Lower housing of a round floor-sweeping robot. Datum: body centre at floor level, front toward -y, mm.
- Upper housing: 235 diameter, joint z 13; 2.6 screws into posts ending z 13.3 at (±52,-95), (±110,-2), (±54,94).
- Gearbox feet: 2 thick, 2.6x8 screws, z 20.8 at (±25.6,-102.2), pulling 44 N each, and (±44.9,-48.9).
- Drive turret: sweeps 34.2 diameter at (0,-95.5).
- Brush hubs: 28 diameter, top z 12.5, at (±74.9,-53.2), with bristles bending outward; the gearbox's 9.8 sleeves end above at z 14.
- Nozzle: 66.3x12.3 at y -3; 2.6 screw at (0,14) from below, into a boss ending z 10.5; 2.2 screws at (±38.5,-2) from above at z 13.8.
- Rear wheels: 29x9, hubs 13.6 long, axles 3x24, at (±89,41,14.5).
- Blower: underside z 13.8; air passes from (28,37.7) to (22,77); 2.6 screws at z 22.9: (52.5,61), (-7,78), (43.5,101.5), (-26,106).
- Bin-bay screws: 2.2, z 13.8 at (-1.5,31), (57.5,31).
- Cell: 18.6x69 along x at (-44,63,21.2).
- Board support: (-17,83,35).
- Magnet: 6x2 at (0,51), lower face z 5.
- Drive motor's leads: two, 1.2 diameter, side by side along x -46, low inside the housing.
- 200,000 yearly.

Nearly every neighbour needs a seat at its own height, so one moulding that carries them all saves brackets. At 200,000 a year an injection tool pays. ABS is stiff and holds thread-forming screws.

The floor is 1.3 mm thick and the rim 1.6. Wells and pockets open downward, posts and cradles stand upward, so the tool needs no slides. Posts are drafted and have tapered pilots. With 3.6 mm of full 2.6 mm thread, the gearbox's 44 N is only 1.5 MPa of shear.

The turret's well is 39.8 across, about 2.7 clear of its sweep all round. The brush recesses are 45 across at the mouth, which leaves 8.5 round the hub for bent bristles.

Each rear axle pushes up into saddles in the pocket's walls, past flexible tongues whose lips stand 2.3 apart. The 3 mm axle springs them open, and they hold it when the robot is lifted. A walled duct on the floor leads air from the bin's port to the fan.

CAD program (build123d, mm):

```python
"""Base."""

import math
from build123d import *

WALL = 1.2
DRAFT = 1
RIB_DRAFT = 0.5
PLAY = 0.2
GRIP = 0.06
LEAD_IN = 0.3
ADD = Mode.ADD
CUT = Mode.SUBTRACT
CENTRE = ((0, 0),)
SIDES = (-1, 1)
PILOT_D, SMALL_PILOT_D, CLEAR_D = 2.1, 1.75, 2.9
BOSS_D = 5.8
BODY_R = 117.5
BASE_Z, BASE_T = 7, 1.3  # underside above the floor, and its wall
FLOOR_Z = BASE_Z + BASE_T
SEAM_Z = 13  # base meets shell
RIM_T, RIM_EDGE, BEVEL_W, BEVEL_H = 1.6, 1.2, 2.8, 1.5
RIM_SCREWS = [(s * x, y) for x, y in ((52, -95), (110, -2), (54, 94)) for s in SIDES]
WELL_D, WELL_Z = 5.5, 12  # screw wells, and where the heads bear
POST_Z = WELL_Z + BASE_T  # the shell's posts stand here
NOTCH_ANGLES, NOTCH_W, NOTCH_DEPTH = (-12, 192), 10.5, 4
GUIDE_ANGLES = (12, 45, 135, 168, 230, 310)  # ribs that line the shell up with the rim
SLIT_AT, SLIT_W, SLIT_L = (-30.5, -22.5), 1.5, 8
DISC_AT = (0, 51)
MAGNET_D, MAGNET_T = 6, 2
MAGNET_Z = BASE_Z - MAGNET_T
DISC_BOSS_D, DISC_BOSS_Z = 9, MAGNET_Z + PLAY  # the magnet stands proud of its boss
DIMPLE_AT, DIMPLE_D, DIMPLE_DEPTH = (0, 39.5), 4.5, 0.5
TURRET_AT = (0, -95.5)
TURRET_WELL_D, COLLAR_D, COLLAR_Z = 39.8, 42, 5.5
ARM_ANGLE, ARM_L = 29.5, 86
RECESS_D, RECESS_TOP_D, RECESS_Z = 45, 38, 14
SLEEVE_D = 9.8
MOUTH_Y = -3
MOUTH_L = 66
MOUTH_W = 12
MOUTH_BOW = 2
GUIDE_Z = 10.5
WING_Z = 13.8
WING_SCREWS = [(s * 38.5, MOUTH_Y + MOUTH_BOW / 2) for s in SIDES]
NOZZLE_SCREW_AT, NOZZLE_WELL_D = (0, 14), 6
REAR_AT = [(s * 89, 41) for s in SIDES]
REAR_D = 29
REAR_Z = REAR_D / 2
POCKET_W, POCKET_L, POCKET_Z = 15, 34, 30.5
REAR_AXLE_D = 3
SLOT_L, SLOT_W = 25, 4.4
LIP_GAP, LIP_Z = 2.3, 13.2  # the axle bears in the pocket's walls and snaps past the lips of four tongues
TONGUE_X, TONGUE_W, TONGUE_T = 9.7, 2, 1
CASE_Z = 20.8
FAN_AT = (22, 77)
EYE_D = 20
DUCT_Z, SCROLL_TOP_Z = 13.8, 22.9
EXHAUST_W, SCROLL_END_R = 38, 115.5
SCROLL_SCREWS = [(52.5, 61), (-7, 78), (43.5, 101.5), (-26, 106)]  # the last holds down the blower's lid, which carries the board, against the push of the charging plug
PORT_AT = (28, 37.7)
PORT_L = 44
PORT_W = 7
BAY_SCREWS = [(PORT_AT[0] + s * 29.5, 31) for s in SIDES]
CELL_AT, CELL_Z, CELL_D, CELL_L = (-44, 63), 21.2, 18.6, 69  # protected 18650
CRADLE_D, CRADLE_PITCH = 19.2, 44  # for protected cells up to 19 across
PAD_L, PAD_W, PAD_T, PAD_SQUEEZE = 16, 8, 4, 1.2  # one foam pad lies on the cell; a second, at its end, takes up lengths of 68 to 70.5
END_PAD_AT, END_PAD_Z = (CELL_AT[0] - CELL_L / 2 - PAD_T + PAD_SQUEEZE, CELL_AT[1] + 2.5), CELL_Z - 2
BOARD_Z = 35
BOARD_REST_AT = (-17, 83)  # a post under the board takes the push on the plugs
LEAD_D = 1.2
LEAD_X = -46


def polar(r, angle, about=(0, 0)):
    return about[0] + r * math.cos(math.radians(angle)), about[1] + r * math.sin(math.radians(angle))


def on_arm(side, along, across=0.0, about=(0, 0)):
    """A place on one arm of the gearbox: so far out from the spindle, and so far behind the arm's middle line."""
    x, y = polar(across, ARM_ANGLE + 90, polar(along, ARM_ANGLE))
    return about[0] + side * x, about[1] + y


def moved(places, by):
    return [(x + by[0], y + by[1]) for x, y in places]


BRUSH_AT = {s: on_arm(s, ARM_L, 0, TURRET_AT) for s in SIDES}
FEET = [on_arm(s, along, across) for s in SIDES for along, across in ((19, -18.5), (62, 18.5))]  # screws of the gearbox


def rect(length, width, places=CENTRE, corner=0.0):
    with BuildSketch() as outline:
        with Locations(*places):
            RectangleRounded(length, width, corner) if corner else Rectangle(length, width)
    return outline.sketch


def radial(r0, r1, width, angles, corner=0.0):
    """Rectangles that point outward from the middle, from one radius to another."""
    return rect(r1 - r0, width, [Rot(0, 0, a) * Pos((r0 + r1) / 2, 0) for a in angles], corner)


def mouth(grow=0.0):
    """The suction mouth: straight behind, bowed in front, with round ends."""
    half, back, front = MOUTH_L / 2, MOUTH_Y + MOUTH_W / 2, MOUTH_Y - MOUTH_W / 2
    with BuildSketch() as outline:
        with BuildLine():
            Polyline((-half, front + MOUTH_BOW), (-half, back), (half, back), (half, front + MOUTH_BOW))
            ThreePointArc((half, front + MOUTH_BOW), (0, front), (-half, front + MOUTH_BOW))
        make_face()
        fillet(outline.vertices(), MOUTH_W / 3 + 0.5)
        if grow:
            offset(amount=grow, mode=Mode.REPLACE)
    return outline.sketch


def duct(grow=0.0):
    """The passage on the base from the bin's port to the fan's eye."""
    front, back = PORT_AT[1] - PORT_W / 2 - 1 - grow, FAN_AT[1] + EYE_D / 2 + 3 + grow
    wide, narrow = PORT_L / 2 + 1.5 + grow, EYE_D / 2 + 5 + grow
    with BuildSketch() as outline:
        Polygon((PORT_AT[0] - wide, front), (PORT_AT[0] + wide, front), (PORT_AT[0] + wide, front + PORT_W + 2 + grow), (FAN_AT[0] + narrow, back), (FAN_AT[0] - narrow, back), align=None)
        fillet(outline.vertices().group_by(Axis.Y)[0], 2 + grow)
        fillet(outline.vertices().group_by(Axis.Y)[-1], 13 + grow)
    return outline.sketch


def prism(outline, z0, z1, taper=DRAFT, mode=ADD):
    """The outline at z0, drawn to z1; it narrows that way by the taper."""
    start, solids = Plane((0, 0, z0), z_dir=(0, 0, z1 - z0)), []
    for face in outline.faces():
        solid = Solid.extrude(Pos(0, 0, z0) * face, (0, 0, z1 - z0))
        solids.append(solid.draft(solid.faces().filter_by(Plane.XY, reverse=True), start, taper) if taper else solid)
    add(solids, mode=mode)


def turned(profile, places=CENTRE, mode=ADD):
    """A profile of (r, z) or (r, z, fillet) corners, revolved about z."""
    with BuildPart() as drawn:
        with BuildSketch(Plane.XZ) as section:
            corners = [p[:2] for p in profile]
            clockwise = sum(a[0] * b[1] - a[1] * b[0] for a, b in zip(corners, corners[1:] + corners[:1])) < 0
            Polygon(*(corners[::-1] if clockwise else corners), align=None)
            for p in profile:
                if len(p) > 2:
                    fillet(section.vertices().sort_by_distance((*p[:2], 0))[0], p[2])
        revolve(axis=Axis.Z)
    with Locations(*places):
        add(drawn.part, mode=mode)


def peg(d, z0, z1, places=CENTRE, taper=DRAFT, mode=ADD):
    """A round boss or cored hole, d across at z0; it narrows toward z1 by the taper."""
    turned([(0, z0), (d / 2, z0), (d / 2 - abs(z1 - z0) * math.tan(math.radians(taper)), z1), (0, z1)], places, mode)


def bore(d, z0, z1, places=CENTRE, lead=LEAD_IN, taper=0.0):
    """A hole from its chamfered mouth at z0 to z1."""
    end_r = d / 2 - abs(z1 - z0) * math.tan(math.radians(taper))
    turned([(0, z0), (d / 2 + lead, z0), (d / 2, z0 + math.copysign(lead, z1 - z0)), (end_r, z1), (0, z1)], places, CUT)


def across(profile, x0, x1, places=CENTRE, mode=ADD):
    """A profile of (y, z) corners, drawn along x."""
    with BuildPart() as drawn:
        with BuildSketch(Plane.YZ.offset(x0)):
            Polygon(*profile, align=None)
        extrude(amount=x1 - x0, dir=(1, 0, 0))
    with Locations(*places):
        add(drawn.part, mode=mode)


def rod(d, origin, way, length, mode=CUT):
    add(Solid.make_cylinder(d / 2, length, Plane(origin, z_dir=way)), mode=mode)


def both(half):
    """A profile from its right half."""
    return [*half, *((-y, z) for y, z in reversed(half))]


def axle_slots():
    """The way of the rear axles from below: to a saddle in each wall of the pocket, and beyond it to the lips."""
    seat, wall_x = (REAR_AXLE_D + 0.1) / 2, POCKET_W / 2 + WALL
    with BuildPart() as slots:
        across(both([(SLOT_W / 2, BASE_Z), (LIP_GAP / 2, LIP_Z)]), -SLOT_L / 2, SLOT_L / 2, REAR_AT)
        across(both([(SLOT_W / 2, BASE_Z), (seat, REAR_Z - 0.05)]), -wall_x, wall_x, REAR_AT)
        for x, y in REAR_AT:
            rod(2 * seat, (x - wall_x, y, REAR_Z - 0.05), (1, 0, 0), 2 * wall_x, ADD)
    return slots.part


pocket_top = POCKET_Z + WALL
with BuildPart() as base:
    turned([(0, BASE_Z), (BODY_R - BEVEL_W, BASE_Z), (BODY_R - 0.15, BASE_Z + BEVEL_H, RIM_EDGE), (BODY_R, SEAM_Z), (0, SEAM_Z)])
    turned([(0, SEAM_Z), (BODY_R - RIM_T, SEAM_Z), (BODY_R - RIM_T - 0.12, FLOOR_Z + 0.9), (BODY_R - BEVEL_W - 0.5, FLOOR_Z), (0, FLOOR_Z)], mode=CUT)
    prism(radial(BODY_R - 5, BODY_R - 1.4, WALL, GUIDE_ANGLES), FLOOR_Z, SEAM_Z + 2.5)
    # Finger notches
    prism(radial(BODY_R - NOTCH_DEPTH - BASE_T, BODY_R - 1.1, NOTCH_W + 2 * BASE_T, NOTCH_ANGLES), FLOOR_Z, SEAM_Z)
    prism(radial(BODY_R - NOTCH_DEPTH, BODY_R + 3, NOTCH_W, NOTCH_ANGLES, 0.8), BASE_Z - 1, SEAM_Z + 1, mode=CUT)
    # Turret well, with a collar below and a web to the rim
    turned([(0, FLOOR_Z), (COLLAR_D / 2 + 0.1, FLOOR_Z), (COLLAR_D / 2, COLLAR_Z, 0.6), (0, COLLAR_Z)], [TURRET_AT])
    peg(COLLAR_D + 0.2, FLOOR_Z, SEAM_Z, [TURRET_AT])
    prism(radial(BODY_R - 5.5, BODY_R - 1.2, 22, [-90]), FLOOR_Z, SEAM_Z)
    peg(TURRET_WELL_D, COLLAR_Z, SEAM_Z, [TURRET_AT], mode=CUT)
    # Brush recesses
    turned([(0, BASE_Z + 0.5), (RECESS_D / 2 + 1.05, BASE_Z + 0.5), (RECESS_TOP_D / 2 + 0.7, RECESS_Z + WALL, 2), (0, RECESS_Z + WALL)], BRUSH_AT.values())
    turned([(0, BASE_Z), (RECESS_D / 2, BASE_Z), (RECESS_TOP_D / 2, RECESS_Z, 1), (0, RECESS_Z)], BRUSH_AT.values(), CUT)
    bore(SLEEVE_D + 0.8, RECESS_Z + WALL, RECESS_Z, BRUSH_AT.values())
    # Rear wheel pockets, and the slots that the axles snap into
    prism(rect(POCKET_W + 2 * WALL, POCKET_L + 2 * WALL, REAR_AT, 1.5), FLOOR_Z, pocket_top, RIB_DRAFT)
    prism(rect(POCKET_W, POCKET_L, REAR_AT), BASE_Z, POCKET_Z, RIB_DRAFT, CUT)
    ends, end_x, tongue_top = [Pos(x, y) * Rot(0, 0, a) for x, y in REAR_AT for a in (0, 180)], SLOT_L / 2, LIP_Z + 1
    across(both([(SLOT_W / 2 - 0.25 + TONGUE_T, FLOOR_Z), (REAR_AXLE_D / 2 + 0.85, tongue_top)]), TONGUE_X, TONGUE_X + TONGUE_W, ends)
    across(both([(LIP_GAP / 2, LIP_Z), ((REAR_AXLE_D + PLAY) / 2, LIP_Z + 0.7), ((REAR_AXLE_D + PLAY) / 2 + 0.02, tongue_top)]), TONGUE_X, TONGUE_X + TONGUE_W, ends, CUT)
    add(axle_slots(), mode=CUT)
    across([(end_x, FLOOR_Z), (end_x + WALL + 0.1, FLOOR_Z), (end_x + WALL - 0.1, REAR_Z + 1), (end_x, REAR_Z + 1), (end_x - 0.1, LIP_Z)], -1.1, 1.1, [p * Rot(0, 0, -90) for p in ends])  # end stops
    # Screw wells, each with a socket for the shell's post
    peg(WELL_D + 2 * WALL + 0.3, FLOOR_Z, POST_Z + WALL, RIM_SCREWS)
    peg(WELL_D, BASE_Z, WELL_Z, RIM_SCREWS, mode=CUT)
    bore(BOSS_D, POST_Z + WALL, POST_Z, RIM_SCREWS)
    peg(NOZZLE_WELL_D + 2 * WALL, FLOOR_Z, GUIDE_Z, [NOZZLE_SCREW_AT])
    peg(NOZZLE_WELL_D, BASE_Z, GUIDE_Z - WALL, [NOZZLE_SCREW_AT], mode=CUT)
    peg(CLEAR_D, BASE_Z, POST_Z, [*RIM_SCREWS, NOZZLE_SCREW_AT], 0, CUT)
    # Opening for the nozzle
    prism(mouth(0.3 + WALL), FLOOR_Z, GUIDE_Z)
    prism(mouth(0.3), GUIDE_Z, BASE_Z, mode=CUT)
    prism(rect(SLIT_W, SLIT_L, [SLIT_AT], 0.6), BASE_Z, FLOOR_Z, mode=CUT)
    # Boss of the magnet, and the dimple before it
    turned([(0, BASE_Z), (DISC_BOSS_D / 2 + 0.05, BASE_Z), (DISC_BOSS_D / 2, DISC_BOSS_Z, 0.3), (0, DISC_BOSS_Z)], [DISC_AT])
    bore(MAGNET_D - GRIP, DISC_BOSS_Z, BASE_Z, [DISC_AT], 0.2)
    peg(DIMPLE_D + 2, FLOOR_Z, FLOOR_Z + DIMPLE_DEPTH, [DIMPLE_AT], 60)
    peg(DIMPLE_D, BASE_Z, BASE_Z + DIMPLE_DEPTH, [DIMPLE_AT], 50, CUT)
    # Posts that the bay's floor is screwed to, through the nozzle's wings and the scroll's plate
    for places, top in ((WING_SCREWS, WING_Z), (BAY_SCREWS, DUCT_Z)):
        peg(BOSS_D - 0.6, FLOOR_Z, top, places)
        bore(SMALL_PILOT_D, top, FLOOR_Z, places, taper=RIB_DRAFT)
    # Posts of gearbox and scroll
    for places, top in ((moved(FEET, TURRET_AT), CASE_Z), (SCROLL_SCREWS, SCROLL_TOP_Z)):
        peg(BOSS_D, FLOOR_Z, top, places)
        bore(PILOT_D, top, FLOOR_Z + 1, places, taper=RIB_DRAFT)
    # Air duct, and the ribs that carry board and scroll
    for size in ((5.5, BASE_T), (BASE_T, 5.5)):
        prism(rect(*size, [BOARD_REST_AT]), FLOOR_Z, BOARD_Z, RIB_DRAFT)
    prism(duct(WALL), FLOOR_Z, DUCT_Z)
    prism(duct(), DUCT_Z, FLOOR_Z, mode=CUT)
    prism(rect(WALL, 8, [(s * EXHAUST_W / 2, SCROLL_END_R - 9.5) for s in SIDES]), FLOOR_Z, DUCT_Z)
    # Cradle and end stops of the cell, and forks that pinch the drive motor's leads
    prism(rect(WALL + 0.1, CRADLE_D + 3, moved([(s * CRADLE_PITCH / 2, 0) for s in SIDES], CELL_AT)), FLOOR_Z, CELL_Z - 1, RIB_DRAFT)
    rod(CRADLE_D, (CELL_AT[0] - CELL_L / 2, CELL_AT[1], CELL_Z + (CRADLE_D - CELL_D) / 2), (1, 0, 0), CELL_L)
    for at, angle, top in (((CELL_AT[0] + CELL_L / 2, CELL_AT[1]), 270, CELL_Z - 3), (END_PAD_AT, 90, END_PAD_Z + PAD_L / 2 + 1.2)):
        stop = Pos(*at) * Rot(0, 0, angle)
        prism(stop * rect(PAD_W, 1.5, [(0, 0.68)]), FLOOR_Z, top, RIB_DRAFT)
        across([(-0.1, top - 1.4), (0.6, top), (-0.1, top)], -PAD_W / 2, PAD_W / 2, [stop], CUT)
        prism(stop * rect(WALL + 0.1, 3.5, [(0, 2.5)]), FLOOR_Z, top - 1.2, RIB_DRAFT)
    prism(rect(WALL, 5, [(LEAD_X + s * (LEAD_D + WALL / 2 - 0.1), y) for s in SIDES for y in (-10, 35)]), FLOOR_Z, FLOOR_Z + 4)

result = base.part
```
